The moving coils of a linear motor hang from a carriage on an aluminium bar. Their 12 mm blade must run in the middle of a 14 mm magnet slot, but the stacked tolerances shift it by up to 0.3 mm either way. This part fills the space between bar and carriage and corrects the height.
- Nominal space: 0.61 mm.
- Bar's top face: 30 mm wide and 388 mm long. Measure x from its front edge, which faces the magnets, and y from its middle.
- Carriage's underside: covers the bar's full width, but is only 306 mm long, about the same middle.
- M6 screws through the joint: x 20 mm, y ±40, ±90 and ±140 mm.
- Dowels through the joint, 8 mm: x 20 mm, y ±115 mm. They carry the thrust.
- It must be exchangeable from the back with the screws only loosened and the dowels in place.
- Dry air, 15 to 35 °C. One per stage, 60 stages a year.

Only the thickness does the correcting, so this is a flat strip laser-cut from stainless 304 sheet. Sheet comes in closely stepped thicknesses, and the same cutting outline serves them all. The nominal one is 0.61 mm; the fitter picks between 0.3 and 0.91 mm. Stainless needs no coating, which would add to the thickness.

Round holes would mean taking out every screw and dowel for each trial. Instead, eight slots run in from the front edge, and the strip pulls out to the back. They are 9 mm wide, which leaves 0.5 mm on each side of an 8 mm dowel. The strip therefore carries no thrust and is only clamped.

The slots end 24.5 mm from the front edge. The remaining 5.5 mm holds the strip together as one piece, so it can't go in with a part missing. It covers the bar's full 30 mm width and is 340 mm long. The carriage ends 13 mm past the last screws, so the bar is supported on both sides of each one. The strip's last 17 mm at each end stick out from under the carriage and support nothing.

The model, in build123d:

```python
"""Coil shim. Slotted, so that it is changed with the screws only loosened."""

from build123d import *

def row(n, pitch):
    """n places about zero."""
    return [(k - (n - 1) / 2) * pitch for k in range(n)]


BAR_X = 80
BAR_W = 30
BAR_SCREWS = [(BAR_X + 20, y) for y in (-140, -90, -40, 40, 90, 140)]
BAR_DOWELS = [(BAR_X + 20, y) for y in row(2, 230)]
SHIM_T, SHIM_L, SHIM_SLOT = 0.61, 340, 9  # picked from 0.3 to 0.91, to centre the blade in the slot

with BuildPart() as shim:
    with BuildSketch():
        Rectangle(BAR_W, SHIM_L, align=(Align.MIN, Align.CENTER))
        for x, y in BAR_SCREWS + BAR_DOWELS:
            SlotCenterPoint((0, y), (x - BAR_X, y), SHIM_SLOT, mode=Mode.SUBTRACT)
    extrude(amount=SHIM_T)

result = shim.part
```
